Each of the drone's four legs needs a socket under the frame. A flat plate, 6 mm thick and of weldable aluminium, is screwed to the frame. The leg, a tube of 32 mm outside diameter, leaves its underside at 28 degrees from the vertical. Take the point where the leg's axis crosses that underside as datum. The leg's end lies 13.6 mm down the axis; a separate stop fills the space above it and takes the push. Your part joins leg and plate and takes the bending: 210 N m at the plate in a 2 g landing. The plate's screw heads leave 24 mm free on either side of the axis, measured across the splay. It lives outdoors, in rain and mud. We need 800 a year.

A tube round the leg, cut at 28 degrees to lie flat on the plate, does the whole job. I saw it from 6061-T6, which welds to the plate, and paint it after welding.

The bore is 32.4 mm, which leaves 0.2 mm all round for adhesive. At 38 mm outside, the wall is 2.8 mm: 210 N m / 2,540 mm3 = 83 MPa. Welding softens 6061 to a yield of roughly 110 MPa, so I wouldn't go thinner. The outside stays 5 mm clear of the screw heads.

Along its axis the sleeve is 57 mm long, so it grips nearly 44 mm of leg. Two 5 mm holes, opposite each other and 9.6 mm from the lower end, take blind rivets that back up the bond. They lie across the splay, on the neutral axis of the landing load. The lower end is cut square.

The part in FreeCAD (millimetres):

```python
"""Leg sleeve, drawn in place under its arm: the origin is the aircraft's centre at the height of the arm's axis, x runs outward along the arm and z up.
The brief's datum, where the leg's axis crosses the plate's underside, is at (255.2, 0, -46)."""

import math
import FreeCAD as App
import Part
from FreeCAD import Vector


def sin(degrees):
    return math.sin(math.radians(degrees))


def cos(degrees):
    return math.cos(math.radians(degrees))


ARM_Z = 738
BEAM_H = 80
KEEL_Z = ARM_Z - BEAM_H / 2
LEG_D = 32
LEG_SPLAY = 28
LEG_TOP_X = 252
LEG_PLATE_T = 6
LEG_SLEEVE_D = 38
LEG_SLEEVE_L = 64
LEG_RIVET_Z = KEEL_Z - 48
RIVET_HOLE = 5

LEG_DOWN = Vector(sin(LEG_SPLAY), 0, -cos(LEG_SPLAY))
LEG_TOP = Vector(LEG_TOP_X, 0, -BEAM_H / 2)
LEG_RIVET = LEG_TOP + LEG_DOWN * ((KEEL_Z - LEG_RIVET_Z) / cos(LEG_SPLAY))
LEG_SLEEVE_BORE = LEG_D + 0.4

start = LEG_TOP - LEG_DOWN * 20
sleeve = Part.makeCylinder(LEG_SLEEVE_D / 2, LEG_SLEEVE_L + 20, start, LEG_DOWN)
# The bore runs past both ends
bore = Part.makeCylinder(LEG_SLEEVE_BORE / 2, LEG_SLEEVE_L + 22, start - LEG_DOWN, LEG_DOWN)
sleeve = sleeve.cut(bore)

# Trim the top flush with the plate's underside
above = Part.makeBox(100, 100, 50, Vector(LEG_TOP_X - 50, -50, -BEAM_H / 2 - LEG_PLATE_T))
sleeve = sleeve.cut(above)

# One drilling across the sleeve makes both rivet holes
rivets = Part.makeCylinder(
    RIVET_HOLE / 2,
    LEG_SLEEVE_D + 2,
    LEG_RIVET - Vector(0, LEG_SLEEVE_D / 2 + 1, 0),
    Vector(0, 1, 0),
)
sleeve = sleeve.cut(rivets)

result = sleeve
Part.show(result)
```
